This part joins a track drum, which is a plain tube, to its axle. The tube has no other support. Stations are measured outward from a shoulder on the axle.

- Axle: 20 mm, with a 28 mm shoulder at 0 and a 6 × 6 × 14 mm key centred at 8.
- At 16 a ball bearing's inner ring follows. Only a face up to 25 mm across may touch it.
- Tube: 106.8 mm outside, with a 104 mm seat from −5 to its end at 0.5. A tongue 8 mm wide stands on to 2.5, in line with a tooth gap.
- The tube's teeth must line up with the axle's key.
- Torque: 15 N m peak. Radial load: 300 N on the tube, 91 mm inboard of the shoulder.
- A motor inside the tube ends at −3. Its side reaches up to 48 mm from the axle's centre line, with the track's take-up counted in.
- 80 are needed each year.

The tube hangs from one end, so the 300 N acts as a tilting moment of 27 N m on this part. The web therefore grows from 2.5 mm at the rim to 5.5 mm at the hub, where that moment gathers. Its flat back lies level with the axle shoulder and stays 3 mm off the motor.

The part is turned from 6061. A thin spigot, 5 mm long and 103.94 mm across, is bonded into the tube's seat, and a collar stops it. Its 100 mm bore passes round the motor's end with at least 2 mm to spare. Its lead-in chamfer leaves 4.5 mm to bond. The tilting moment loads the bond most, with 27,300 / (π × 52² × 4.5) = 0.71 MPa; the torque adds about 0.2 MPa. Both are low for an adhesive.

A notch 8.06 mm wide in the collar takes the tube's tongue. It lies in line with the broached keyway, so the teeth are aligned without a jig.

The key's straight 8 mm bears about 75 MPa (1500 N on 8 × 2.5 mm). The 32 mm hub steps down to 25 mm for its last millimetre, so that it touches only the bearing's inner ring.

CAD program (CadQuery, mm):

```python
"""Drum hub. Bonded into the drum's end, up to its collar. Notch and keyway are in line, and so bring the drum's teeth in line with the axle's key.

z points outward from the spigot's inner end, which lies 4.5 inboard of the axle's shoulder.
Sizes that end in _W are stations along the axle that put this shoulder at 117.
"""

import cadquery as cq

WHEEL_R = 56.3
LARGE_BORE, LARGE_LAND = 20, 25
KEYWAY = {2: (1.2, 1), 4: (2.5, 1.8), 5: (3, 2.3), 6: (3.5, 2.8)}  # DIN 6885: depth in shaft and in hub
LEAD_IN = 0.5
SLIP = 0.03
PANEL_W = 133
DRUM_R = 53.4
DRUM_WEB_W = 117
DRUM_WEB = 2.5
HUB_D = 32
DRUM_WEB_AT_HUB, DRUM_SEAT, DRUM_SEAT_W, DRUM_HUB_BORE = 5.5, 104, 112.5, 100  # the drum hangs on this web alone
TONGUE, TONGUE_LENGTH, NOTCH_X, NOTCH_R = 8, 2, 51, 0.8  # on the drum's end, and its notch in the hub's collar
DRUM_KEY_SIZE = 6


def profile(*points):
    """A turned section from (diameter, z) or (diameter, z, chamfer), as a list of (radius, z)."""
    plain, section = [cq.Vector(p[0] / 2, p[1]) for p in points], []
    for k, point in enumerate(points):
        ways = [(plain[j] - plain[k]).normalized() * point[2] for j in (k - 1, (k + 1) % len(points))] if len(point) > 2 else [cq.Vector()]
        section += [((plain[k] + way).x, (plain[k] + way).y) for way in ways]
    return section


def stations(origin, *points):
    """A turned section given at its stations, moved to start at z = 0."""
    return profile(*((p[0], p[1] - origin, *p[2:]) for p in points))


DRUM_END_W = DRUM_WEB_W + DRUM_WEB
DRUM_COLLAR_W = DRUM_END_W - TONGUE_LENGTH
DRUM_HUB_SECTION = stations(
    DRUM_SEAT_W, (DRUM_HUB_BORE, DRUM_SEAT_W), (DRUM_SEAT - 2 * SLIP, DRUM_SEAT_W, LEAD_IN), (DRUM_SEAT - 2 * SLIP, DRUM_COLLAR_W), (2 * DRUM_R, DRUM_COLLAR_W), (2 * DRUM_R, DRUM_END_W, 0.3),
    (HUB_D, DRUM_WEB_W + DRUM_WEB_AT_HUB), (HUB_D, PANEL_W - 1, LEAD_IN), (LARGE_LAND, PANEL_W - 1), (LARGE_LAND, PANEL_W), (LARGE_BORE + SLIP, PANEL_W, LEAD_IN),
    (LARGE_BORE + SLIP, DRUM_WEB_W, LEAD_IN), (DRUM_HUB_BORE, DRUM_WEB_W),
)

notch = (
    cq.Workplane("XY", origin=(NOTCH_X, 0, DRUM_COLLAR_W - DRUM_SEAT_W))
    .box(WHEEL_R - NOTCH_X, TONGUE + 2 * SLIP, DRUM_WEB_AT_HUB, centered=(False, True, False))
    .edges("|Z")
    .fillet(NOTCH_R)
)
keyway = cq.Workplane("XY").box(
    LARGE_BORE / 2 + KEYWAY[DRUM_KEY_SIZE][1], DRUM_KEY_SIZE, PANEL_W - DRUM_SEAT_W, centered=(False, True, False)
)

hub = (
    cq.Workplane("XZ")
    .polyline(DRUM_HUB_SECTION)
    .close()
    .revolve(360, (0, 0, 0), (0, 1, 0))
    .cut(notch)
    .cut(keyway)
)

result = hub
```
